This is the clear lower pane of a folding fume-hood sash, with the two openings for the user's arms. Sizes are down from the fold line and sideways from the centre.

Air must enter the openings at 0.5 m/s with 220 m³/h flowing. Hinge leaves 40 mm long and 33 mm wide sit on the front face at ±289, with M4 threads 12 and 33 down. A pull handle has M4 threads at ±28, 301 down. Shut, the pane rests on the side walls' edges, from 382 to 390 each side; the sill starts 337 down.

It folds up through 178° to let everyday ware in. For tall ware the raised pane is laid over two upright posts, 12 mm thick at ±300, and must hook behind them by itself, with about 16 N on the pair (estimate, to be tested). Solvent vapour is present; cleaning is with mild detergent. 2,000 a year.

The air sets the openings: 220 / 3600 / 0.5 = 0.122 m², and the two cut-outs give 0.123 m² together. The pane is clear acrylic, 8 mm thick, and a router cuts outline, openings and holes from one sheet.

Each opening starts 45 mm below the fold line, just clear of the 40 mm hinge leaves, and runs out through the lower edge, so arms enter straight over the sill. It widens downward to 247 mm, then a 75 mm radius draws it in to 186 mm at the edge. That leaves a horn at each side. The outer horns reach in to 294 mm from the centre, so they catch nearly the full 12 mm of a post at 300 mm. Their tips are rounded to 3 mm.

Between the openings a web 156 mm wide carries the pull. The pane is 780 mm wide to cover the wall edges, and ends 335 mm down, clear of the sill.

CAD program (build123d, mm):

```python
"""Lower leaf. Two arm openings of 0.123 m2 together: 0.5 m/s at 220 m3/h. Their outer horns are the hooks by which the raised sash hangs on the posts."""

from math import radians, tan
from build123d import *

SIDES = (-1, 1)
M4_HOLE = 4.5
WIDTH = 780
LEAF = 8
HINGE_X = 289
LOWER_H = 335
FOLD_GAP = 0.5
ARM_X, ARM_TOP, ARM_W, ARM_H, ARM_FLARE, ARM_R = 78, 45, 170, 300, 20, (45, 75)
HINGE_SCREWS = (12, 33)
PULL_AT = 301
PULL_PITCH = 56


def pane(y0, y1, hinge_rows, holes):
    """A sash pane between two heights, with its hinges' screw holes."""
    with BuildSketch() as outline:
        with Locations((0, (y0 + y1) / 2)):
            RectangleRounded(WIDTH, y1 - y0, 2)
        with Locations([(s * HINGE_X, y) for s in SIDES for y in hinge_rows]):
            Circle(M4_HOLE / 2, mode=Mode.SUBTRACT)
        for x, y, d in holes:
            with Locations((x, y)):
                Circle(d / 2, mode=Mode.SUBTRACT)
    return outline.sketch


with BuildSketch() as opening:
    Polygon((ARM_X, -ARM_TOP), (ARM_X, -ARM_TOP - ARM_H), (ARM_X + ARM_W + ARM_H * tan(radians(ARM_FLARE)), -ARM_TOP - ARM_H), (ARM_X + ARM_W, -ARM_TOP), align=None)
    fillet(opening.vertices().group_by(Axis.Y)[-1], ARM_R[0])
    fillet(opening.vertices().group_by(Axis.Y)[0], ARM_R[1])
    mirror(about=Plane.YZ)
with BuildPart() as leaf:
    with BuildSketch() as outline:
        add(pane(-LOWER_H, -FOLD_GAP, [-s for s in HINGE_SCREWS], [(s * PULL_PITCH / 2, -PULL_AT, M4_HOLE) for s in SIDES]))
        add(opening.sketch, mode=Mode.SUBTRACT)
        fillet(outline.vertices().group_by(Axis.Y)[0].sort_by(Axis.X)[1:-1], 3)
    extrude(amount=LEAF)

result = leaf.part
```
